People press the touch screen on our robot, and its bracket alone would flex. Design a prop from the back of that bracket down to the plate below. Two stand side by side, so 300 a year.

Datum: the M4 screw that comes up through the plate, at the plate's top face. The upper fixing is one of the screen's own M4 VESA screws, 190 above the datum and 37.3 in front of it. It comes through from behind, square to the bracket's back face, which leans 30° from upright with its top toward the rear. Nobody can get a spanner on to the plate once the screen is in place.

A 100 N press on the middle of the screen amounts to 160 N down the length of the props. Assume that one takes it all.

The force is compression along a thin strip, so stiffness counts. I use steel, DC01, 2.28 thick and 24 wide, laser-cut, bent and zinc plated. The main leg is 180 long and, taken as pinned at both ends, would buckle at about 1.5 kN, over nine times the load.

The top leg is bent to lie flat on the bracket's leaning face, with a Ø4.5 hole for the VESA screw. The foot turns back along the plate, which bears it from about 4 behind the leg's front face. So 160 N gives at most 0.64 N·m on a 24 × 2.28 section, about 31 MPa, while DC01 yields at 140 or more.

The foot has a hole for an M4 clinch nut, so its screw can be driven from under the plate.

CAD program (OpenSCAD, mm):

```openscad
/*
Screen strut. Props the screen from an upper VESA screw against a hand's push.

z = 0 is the floor under the robot, and the front is toward -x. The brief's datum lies at x = 44, y = 0, z = 1212.56.
*/

$fn = 96;

SHEET = 2.28;
THICK = 3.04;
PLATE = 4.76;
CLEAR_4 = 4.5;
CLINCH_HOLE = 5.4;
BEND_R = 2.5;
CHASSIS_Z = 82;
BASE_GAP = 108;
POST_LENGTH = 1010;
CHASSIS_TOP = CHASSIS_Z + PLATE;
DECK_Z = CHASSIS_TOP + BASE_GAP;
DECK_TOP = DECK_Z + PLATE;
CROWN_Z = DECK_TOP + POST_LENGTH;
CROWN_TOP = CROWN_Z + THICK;
WALL = 3;
GAP = 0.5;
SCREEN_FOOT = [-110, 1276];
SCREEN_TILT = 30;
DISPLAY_UP = 118;
SCREEN_UNIT = [312, 198, 32];
VESA = 100;
STRUT_X = 30;
STRUT_SCREW_X = 44;
STRUT_W = 24;

function way(a, b) = (b - a) / norm(b - a);
function left(w) = [-w.y, w.x];

// An arc about the centre of a left-hand bend at p, between the ways a and b.
function bend(p, a, b, r, t, steps = 24) =
    let (
        centre = p + (left(a) + left(b)) * (BEND_R + t) / (1 + a * b),
        from = atan2(a.y, a.x) - 90,
        to = atan2(b.y, b.x) - 90
    )
    [for (i = [0:steps]) let (angle = from + (to - from) * i / steps)
        centre + r * [cos(angle), sin(angle)]];

// The face of a bent strip that lies d to the left of the points.
function face(points, d, t) =
    let (
        last = len(points) - 1,
        ways = [for (k = [0:last - 1]) way(points[k], points[k + 1])]
    )
    concat(
        [points[0] + d * left(ways[0])],
        [for (k = [1:last - 1])
            each bend(points[k], ways[k - 1], ways[k], BEND_R + t - d, t)],
        [points[last] + d * left(ways[last - 1])]
    );

// The section of a bent strip: one face follows the points, and the metal lies to their left.
module bent(points, t = SHEET) {
    far = face(points, t, t);
    polygon(concat(
        face(points, 0, t),
        [for (i = [len(far) - 1:-1:0]) far[i]]
    ));
}

// The [x, z] of a point on the strut's screen-side face, at a height up the tilted screen.
SCREEN_UP = [sin(SCREEN_TILT), cos(SCREEN_TILT)];
SCREEN_NORMAL = [-cos(SCREEN_TILT), sin(SCREEN_TILT)];
UNDER = WALL + GAP + SCREEN_UNIT.z + SHEET;
function under(up) = SCREEN_FOOT + (DISPLAY_UP + up) * SCREEN_UP - UNDER * SCREEN_NORMAL;

top = under(VESA / 2 + 10);
knee = under(VESA / 2 - 14);
screw = under(VESA / 2);

module strut() {
    difference() {
        rotate([90, 0, 0])
            linear_extrude(STRUT_W, center = true)
                bent([top, knee, [STRUT_X, CROWN_TOP], [STRUT_SCREW_X + 9, CROWN_TOP]]);

        translate([screw.x, 0, screw.y])
            rotate([0, SCREEN_TILT - 90, 0])
                cylinder(d = CLEAR_4, h = 8, center = true);

        translate([STRUT_SCREW_X, 0, CROWN_TOP])
            cylinder(d = CLINCH_HOLE, h = 8, center = true);
    }
}

strut();
```
